A soft-skinned lithium pack, 184 x 68 mm, is strapped to a drone's aluminium deck right above a service window, 104 mm long and 74 wide, whose cut edges would chafe it; one long edge runs 4 mm inside the pack's flank, the other 10 mm outside. This part lies between pack and deck, in a bay of 192 x 72 mm with 5 mm corners, and must lift out by hand whenever someone needs the window. Foam cushions, 5.5 mm thick, are stuck to the bay's two ends, from 1.4 mm above the deck upward. Two straps, 16 mm wide and 1.2 thick, run down the pack's flanks through the deck, 66 mm to each side of the pack's middle. Without this part, only 6.5 mm are free above the strapped pack, so height is scarce; 60 a year.

The pad needs to be smooth, tough and thin; the pack itself bridges the window. A 1 mm ABS sheet does that and takes little of the height. Foam would sit softer, but the deck's edges would cut into it. The shape is flat, so I laser-cut it and need no tool. Hot ABS gives off harmful fumes, so it is cut under extraction, and the melted bead along the cut is scraped off, as it would chafe the pack at the notches.

It measures 191.4 x 71.4 mm, 0.3 less than the bay on every side. So it stays on the cut edges that lie under the pack, without fasteners. It drops in before the cushions are stuck on. These leave only 181 mm between them, so to take it out later, hook a finger under its rim at the window's open side and bow it up by about 27 mm in the middle; that strains the 1 mm sheet by only 0.3%. It goes back the same way. The corners have the bay's 5 mm radius.

The straps would otherwise be pinched between the pad's rim and the deck's slots. Four notches, 20 mm long and 1.7 deep, bring the rim back to the pack's flank there and leave 2 mm on each side of a strap.

The part in FreeCAD (millimetres):

```python
"""Battery pad. Lies loose in the pack's bay, over the service window's edges, and keeps the pack's soft skin off them."""

import FreeCAD as App
import Part
from FreeCAD import Vector

PACK_SIZE = (184, 68, 40)
PACK_PAD = 1
STRAP_X = 66
STRAP_W = 16
PACK_R = 5
CRADLE_PLAY = (4, 2)
PAD_PLAY = 0.3


def rounded_box(length, width, height, radius):
    """Box centred on the Z axis, standing on z = 0, with its upright edges rounded."""
    box = Part.makeBox(length, width, height, Vector(-length / 2, -width / 2, 0))
    return box.makeFillet(radius, [e for e in box.Edges if e.BoundBox.ZLength > height / 2])


length, width = [size + 2 * (play - PAD_PLAY) for size, play in zip(PACK_SIZE, CRADLE_PLAY)]
pad = rounded_box(length, width, PACK_PAD, PACK_R)

# Notches for the straps
notch = rounded_box(STRAP_W + 4, 2 * CRADLE_PLAY[1], 3 * PACK_PAD, 1)
notch_y = PACK_SIZE[1] / 2 + CRADLE_PLAY[1]
for x in (-STRAP_X, STRAP_X):
    for y in (-notch_y, notch_y):
        pad = pad.cut(notch.translated(Vector(x, y, -PACK_PAD)))

result = pad
Part.show(result)
```
